Batteries enter a survey drone through a tail door that one thumb screw holds shut. This block is what the screw pulls on.

- Datum: frame centre, midway between two frame plates; x aft, y right, z up; mm.
- The plates' inner faces are at z = ±7.5 and their aft edge is at x = 103. M2.5 bolts pass through both at (99.5, ±6.5).
- The M3 door screw comes forward along y = z = 0, often a little off line and without a clear view.
- A pillar of the door, 10 wide and 14 high, is drawn against the block at x = 104.
- Hand tightening at 0.2 N m gives about 330 N of pull.
- Opened several times a day by changing crews, at 0 to 50 °C.
- 120 a year.

The thread is the part that wears, and it is pulled aft with 330 N. I print the block in ASA with a dense fill and give it a metal M3 insert. The insert goes in from the front, into a 4 mm hole 5.5 mm deep. Behind it the hole narrows to 3.4 mm, so the door's pull draws the insert further in, and a narrow shoulder backs up its knurl. From the back, the same pull would draw it out.

The block is 8 mm long, 20 wide and 15 high, and fills the gap between the plates. Its aft face stands 1 mm behind their edge, so the pillar lands on the block and not on laminate. A 90° countersink, 5.4 mm wide, guides the screw in.

The two frame bolts pass through 2.9 mm holes on either side, with 3 mm of plastic between each and the insert. They tie the block to both plates. The pillar presses the block forward while the screw pulls it aft, so the bolts carry only the difference, which is what pushes the door aft, such as the batteries ahead of it.

CAD program (CadQuery, mm):

```python
"""Door block. Bolted between the plates. Its insert goes in from the front, so that the door's pull seats it."""

import cadquery as cq

M2_5_CLEAR, M3_CLEAR = 2.7, 3.4
CAP_LEAD = 1
DOOR_BLOCK_X, DOOR_BLOCK_W, DOOR_BOLTS = (96, 104), 20, [(99.5, -6.5), (99.5, 6.5)]
GAP = 15  # between the plates

front, back = DOOR_BLOCK_X
block = (
    cq.Workplane("XY", origin=((front + back) / 2, 0, 0))
    .box(back - front, DOOR_BLOCK_W, GAP)
    .edges("|Z")
    .fillet(1)
    .faces(">Z")
    .workplane(origin=(0, 0, 0))
    .pushPoints(DOOR_BOLTS)
    .hole(M2_5_CLEAR + 0.2)
    .faces("<X")
    .workplane(origin=(0, 0, 0))
    .hole(4, 5.5)  # M3 heat-set insert
    .faces(">X")
    .workplane(origin=(0, 0, 0))
    .cskHole(M3_CLEAR, M3_CLEAR + 2 * CAP_LEAD, 90)
)

result = block
```
